- Driven by a servo's motor pinion at up to 10,260 rpm, reversing constantly; low inertia is welcome.
- Driving pinion: 9 teeth, module 0.3, 20°, profile shift +0.3, axes 4.35 mm apart. Reduction 2.22.
- The wheel passes its torque to a second pinion on its own axis. That pinion ends in a stub 1.5 mm long with ten shortened teeth: module 0.3, profile shift +0.4, thinned by 0.012 mm for backlash, ground to 3.31 mm across the tips. The wheel must fill the stub's length.
- Peak torque 31 mN m.
- Greased, -10 to 60 °C; 5,000 a year.

A reduction of 2.22 from 9 teeth gives 20 teeth, 6.36 mm over the tips. The tooth force is only 31 / 3 = 10 N, about 76 MPa at the root of a 1.5 mm face. The root would bear that in titanium grade 2, which has the lower mass, but the flanks would not. At peak torque the steel motor pinion would press on them with about 750 MPa; this titanium yields under such a contact from about 490 MPa, and it galls in sliding even when greased. So the wheel is of 16MnCr5, case-hardened 0.05 to 0.08 mm deep: the stiffer steel raises the pressure to about 910 MPa, which a hardened case bears, and adds only 0.1 g.

The centre hole is broached to the stub's own involutes, with 0.01 mm of play on the flanks. Only the tips are tight, by 0.01 mm, so the press centres the wheel without wedging its teeth apart. A round relief in each corner keeps the broached hole from ending in sharp notches. Both mouths are countersunk, so either face can go on first.

The blank is turned, broached, hobbed and then case-hardened. The profile is shifted inward by 0.3 module to match the driving pinion at the given centre distance.

The part in CadQuery (millimetres):

```python
"""First wheel, of 16MnCr5, case-hardened 0.05 to 0.08 mm deep."""

import math
import cadquery as cq


class Gear:
    def __init__(self, module, teeth, shift, addendum=1):
        self.module = module
        self.teeth = teeth
        self.shift = shift
        self.addendum = addendum

    @property
    def pitch_r(self):
        return self.module * self.teeth / 2

    @property
    def base_r(self):
        return self.pitch_r * math.cos(math.radians(PRESSURE_ANGLE))

    @property
    def tip_r(self):
        return self.pitch_r + self.module * (self.addendum + self.shift)

    @property
    def root_r(self):
        return self.pitch_r - self.module * (1.25 - self.shift)


PRESSURE_ANGLE, SHIFT, TOPPED, BACKLASH = 20, 0.4, 0.9, 0.012
WHEEL_1 = Gear(0.3, 20, -0.3, TOPPED)
SMALL_PINION = Gear(0.3, 10, SHIFT, TOPPED)
THIN_FACE = 1.5
SMALL_STUB_D = 3.3
SMALL_HUB_D = 2.9
FLANK_PLAY = 0.01
KEY_RELIEF_R = 0.06
HUB_BEVEL = 0.1


def polar(centre, r, angle):
    return centre[0] + r * math.cos(math.radians(angle)), centre[1] + r * math.sin(math.radians(angle))


ORIGIN = (0, 0)


def half_tooth(gear, r, thinned):
    """Half the angle, in degrees, that a tooth fills at radius r."""
    a = math.radians(PRESSURE_ANGLE)
    b = math.acos(min(1, gear.base_r / r))
    thick = gear.module * (math.pi / 2 + 2 * gear.shift * math.tan(a)) - thinned
    return math.degrees(thick / (2 * gear.pitch_r) + math.tan(a) - a - math.tan(b) + b)


def teeth(gear, thinned=BACKLASH):
    """A gear's outline, with its first tooth on +x: two involutes, a land and a round root, patterned."""
    start, pitch = max(gear.root_r + 0.25 * gear.module, gear.base_r), 360 / gear.teeth
    radii = [start + (gear.tip_r - start) * f for f in (0, 0.15, 0.4, 0.7, 1)]
    outline = cq.Workplane("XY")
    for k in range(gear.teeth):
        mid = k * pitch
        left, right = (
            [polar(ORIGIN, r, mid + side * half_tooth(gear, r, thinned)) for r in radii] for side in (1, -1)
        )
        outline = (
            outline.spline(right)
            .threePointArc(polar(ORIGIN, gear.tip_r, mid), left[-1])
            .spline(left[::-1])
            .threePointArc(
                polar(ORIGIN, gear.root_r, mid + pitch / 2),
                polar(ORIGIN, start, mid + pitch - half_tooth(gear, start, thinned)),
            )
        )
    return outline.close()


def hub_keys(pinion, stub_d, hub_d, depth):
    """The broached hole that takes a pinion's turned-down teeth: their own involutes, with a round relief in each corner."""
    thinned, r = BACKLASH - FLANK_PLAY, stub_d / 2
    hole = (
        teeth(pinion, thinned)
        .extrude(depth)
        .intersect(cq.Workplane("XY").circle(r).extrude(depth))
        .union(cq.Workplane("XY").circle(hub_d / 2).extrude(depth))
    )
    for side in (1, -1):
        hole = hole.union(
            cq.Workplane("XY")
            .polarArray(r, side * half_tooth(pinion, r, thinned), 360, pinion.teeth)
            .circle(KEY_RELIEF_R)
            .extrude(depth)
        )
    return hole


gear = WHEEL_1
face = THIN_FACE
mate = SMALL_PINION
stub_d = SMALL_STUB_D
hub_d = SMALL_HUB_D

part = teeth(gear).extrude(face).cut(hub_keys(mate, stub_d, hub_d, face))
for side in (">Z", "<Z"):
    part = part.faces(side).workplane(origin=(0, 0, 0)).cskHole(hub_d, stub_d + 2 * HUB_BEVEL, 90)

result = part
```
